A safety latch on an excavator quick coupler turns on a 25 mm pin and must snap shut by itself, even upside down. Two springs share the work, each giving at least 2 Nm with the latch shut. Taking the pin's centre as datum, forward and up, each spring can push against a fixed round surface of 37.5 mm radius centred at (88, −30), and against a 20 mm bar on the latch. Shut, the bar lies 34 mm from the pin's centre, 42 degrees above forward; the latch then lifts by 27 degrees. Along the pin there is 27 mm of room for each spring. Mud and water reach it. Yearly need: 1,200.

A torsion spring round the pin needs no seats of its own. I coil it from 4 mm spring wire, zinc-plated, with a mean diameter of 31 mm. The inside is then 27 mm, clear of the 25 mm pin, and the index is 7.75, which coils easily.

Just under four turns at 4.5 mm pitch take about 22 mm of the 27 mm room. The turns stand 0.5 mm apart.

The legs leave the coil at the angles where they lie against their round surfaces. The long one touches the fixed surface 75 mm from its root and is 85 mm long. The short one touches the bar at 20 mm and is 32 mm long. The spare length keeps both from slipping off.

The shape drawn is that with the latch shut. The spring is wound 28 degrees further open, and at about 0.1 Nm per degree that gives 2.8 Nm shut and 5.5 Nm lifted. Wire stress is then about 32 × 5,500 / (π × 4³) = 875 MPa before the curvature factor.

The part in CadQuery (millimetres):

```python
"""Latch spring, as it stands with the latch shut. Z is the pin's axis, and the long leg's root lies on +X.

Turn the part about Z by COIL_START, +35 degrees, and it stands as on the coupler, with X forward and Y up.
THROAT and PIVOT, the centres of the fixed surface and of the pin, are taken from another origin: only their difference counts.
"""

import math
import cadquery as cq

PLATE = 12
BUCKET_PIN = 50
SEAT_R = BUCKET_PIN / 2 + 0.5
THROAT = (459, 61)
BAR_D = 20
PIVOT = (371, 91)
COIL_WIRE = 4
COIL_R = 15.5
COIL_PITCH = 4.5
COIL_TURNS = 4
COIL_LEGS = (85, 32)


def polar(radius, angle):
    return radius * math.cos(math.radians(angle)), radius * math.sin(math.radians(angle))


LATCH_BAR_AT = polar(34, 42)


def leg_root(centre, radius, way):
    """The angle at which a leg leaves the coil so that it lies against a round piece"""
    reach = COIL_R + COIL_WIRE / 2 + radius
    return math.degrees(math.atan2(centre.y, centre.x) + way * math.acos(reach / centre.Length)) % 360


COIL_START = leg_root(cq.Vector(*THROAT) - cq.Vector(*PIVOT), SEAT_R + PLATE, 1)
COIL_WRAP = leg_root(cq.Vector(*LATCH_BAR_AT), BAR_D / 2, -1) - COIL_START + 360 * COIL_TURNS
COIL_H = COIL_PITCH * COIL_WRAP / 360

points = [(*polar(COIL_R, COIL_WRAP * n / 60), COIL_H * n / 60) for n in range(61)]
turns = cq.Workplane("XY").spline(
    points, tangents=[(0, 1, 0), (*polar(1, COIL_WRAP + 90), 0)], scale=False
)
spring = cq.Workplane("XZ", origin=(COIL_R, 0, 0)).circle(COIL_WIRE / 2).sweep(turns)

lower_leg = cq.Solid.extrudeLinear(spring.faces("<Z").val(), cq.Vector(0, -COIL_LEGS[0], 0))
upper_leg = cq.Solid.extrudeLinear(
    spring.faces(">Z").val(), cq.Vector(*polar(COIL_LEGS[1], COIL_WRAP + 90), 0)
)

result = spring.union(cq.Workplane(obj=lower_leg)).union(cq.Workplane(obj=upper_leg))
```
